Each arm of a toy robot turns on a hollow journal that is laid into a half bearing in the body. You're designing the other half. With two arms a toy, that makes 60,000 a year.

Datum: the journal's axis, in the flat seat where the halves meet, at the middle of the journal's flange; outward is positive.

- Journal: 13.2 mm across. The body's half bore is 13.4 mm and runs from −4.5 to +3.2.
- Flange: 15.6 mm across, 1.8 mm thick. It keeps the arm from being pulled out.
- O-ring: centred at −2.9, squeezed by the bore to give drag. It must not be nipped when the halves close.
- Bosses for 2.6 mm screws: at +0.7, 11 mm above and below the axis. They are ABS, as the body is, and their holes are flared for the first 0.4 mm.

Turning is slow, by hand and endless. A pull on the arm can tilt the journal with 5.4 N m, which puts up to 700 N on either end of your half.

The cap repeats the body's half bore: 13.4 mm across and 7.7 mm long. A groove 2.4 mm wide and 16.2 mm across takes the flange with 0.3 mm of play at each face. The bore's edges open by 0.6 mm at the seat, so that the O-ring is guided in and not pinched.

It is moulded in PA6-GF30, as ABS is too weak here; the last sum shows why. The mould parts at the flat seat, so the core forms bore and groove without slides.

Two ears, 3.5 mm thick, carry the screws, with their heads in wells. At worst the 700 N comes at the inner end and levers the cap on its outer edge, so the two screws hold 700 N × 7.7 / 2.5 = 2,160 N. A 12 mm screw has 8.5 mm in the boss, but 2.1 mm of that is its point and 0.4 mm the hole's lead-in. The other 6 mm take 22 MPa of shear round the thread, close to the 25 MPa or so at which ABS gives way.

The saddle is the other weak place: 3.1 mm thick under the bore, 1.7 mm under the flange's groove, and only 0.8 mm between that groove and each screw's well. At the inner end the 700 N hangs on a strip 3.3 mm long, with 350 N a side. At the bore's bottom that makes 350 / (3.3 × 3.1) = 34 MPa before any bending. One square cut through the bore would open both its edges, but its lower corner would leave a V along the bottom, with 2.5 mm under it and 42 MPa at the root of a notch. So each edge is opened by itself, and the bottom stays round.

ABS yields at about 40 MPa. The 6 MPa that it has left are used up when the pull runs 0.1 mm beside the middle of the wall. PA6-GF30 bears about 100 MPa even when moist, which leaves 66 MPa for bending, and at 0.9 g a cap it costs little more. I would still pull this piece to its load before the tool is hardened.

The part in build123d (millimetres):

```python
"""Bearing cap, moulded in PA6-GF30."""

from functools import cache
from math import radians, tan
from build123d import *

DRAFT = 0.6  # ribs and bores
BOSS_DRAFT = 1
BIG = dict(d=2.6, pilot=2.1, clear=2.9, boss=5.5, well=5.6, tube=8.6, head=4.9, high=2.16)  # thread-forming screw 2.6
BEARING_D = 13.4
BEARING, FLANGE_ROOM = (-17.5, -9.8), (-14.2, -11.8, 16.2)  # from and to, and the groove for the hub's flange
CAP_R, CAP_EAR, CAP_X, CAP_Y = 9.8, 3.5, -12.3, 11  # the bearing cap's saddle, the thickness of its ears, and its screws


def slope(angle):
    return tan(radians(angle))


def posts(places, d, tip, root, draft=BOSS_DRAFT, mode=Mode.ADD):
    """Round posts or holes along z, d across at the tip and growing toward the root."""
    long = abs(root - tip)
    radii = (d / 2, d / 2 + long * slope(draft))
    with Locations(*[(x, y, (tip + root) / 2) for x, y in places]):
        if draft:
            Cone(*(radii if root > tip else radii[::-1]), long, mode=mode)
        else:
            Cylinder(d / 2, long, mode=mode)


def holes(places, d, start, end, draft=0):
    posts(places, d, start, end, draft, Mode.SUBTRACT)


def turned(profile, axis=Axis.Z, mode=Mode.ADD):
    """Revolves (radius, z) about z, or (x, radius) about x."""
    with BuildSketch(Plane.XZ if axis == Axis.Z else Plane.XY) as section:
        with BuildLine():
            Polyline(*profile, close=True)
        make_face()
    revolve(section.sketch, axis, mode=mode)


def bearing_bore():
    """The bore for the hub's journal, with a lead-in at the seam for its O-ring."""
    start, end = BEARING
    with BuildPart() as bore:
        with BuildSketch(Plane.YZ.offset(start - 0.5)):
            Circle(BEARING_D / 2)
            with Locations((BEARING_D / 2 - 0.4, 0), (0.4 - BEARING_D / 2, 0)):  # opens the edges by 0.6 at the seat, and leaves the bottom round
                RegularPolygon(1, 4)
        extrude(amount=end - start + 1)
    return bore.part


@cache
def make_bearing_cap():
    """The rear half of a shoulder's bearing. The journal's axis is x, which points outward, and the flat seat is z = 0.
    The middle of the journal's flange, the brief's datum, is at x = -13."""
    (start, end), (inner, outer, across_flange) = BEARING, FLANGE_ROOM
    screws = [(CAP_X, CAP_Y), (CAP_X, -CAP_Y)]
    with BuildPart() as cap:
        with BuildSketch(Plane.YZ.offset(start)):
            Circle(CAP_R)
            Rectangle(2 * CAP_Y + BIG["tube"], 2 * CAP_EAR)
        extrude(amount=end - start)
        with BuildSketch():
            with Locations(((start + end) / 2, 0)):
                RectangleRounded(end - start, 2 * CAP_Y + BIG["boss"], BIG["boss"] / 2)
        extrude(amount=-CAP_R - 1, taper=DRAFT, mode=Mode.INTERSECT)
        add(bearing_bore(), mode=Mode.SUBTRACT)
        turned([(inner - 0.1, 0), (inner, across_flange / 2), (outer, across_flange / 2), (outer + 0.1, 0)], Axis.X, Mode.SUBTRACT)
        holes(screws, BIG["well"], -CAP_EAR, -CAP_R, 1)
        holes(screws, BIG["clear"], -CAP_EAR, 0)
    return cap.part


result = make_bearing_cap()
```
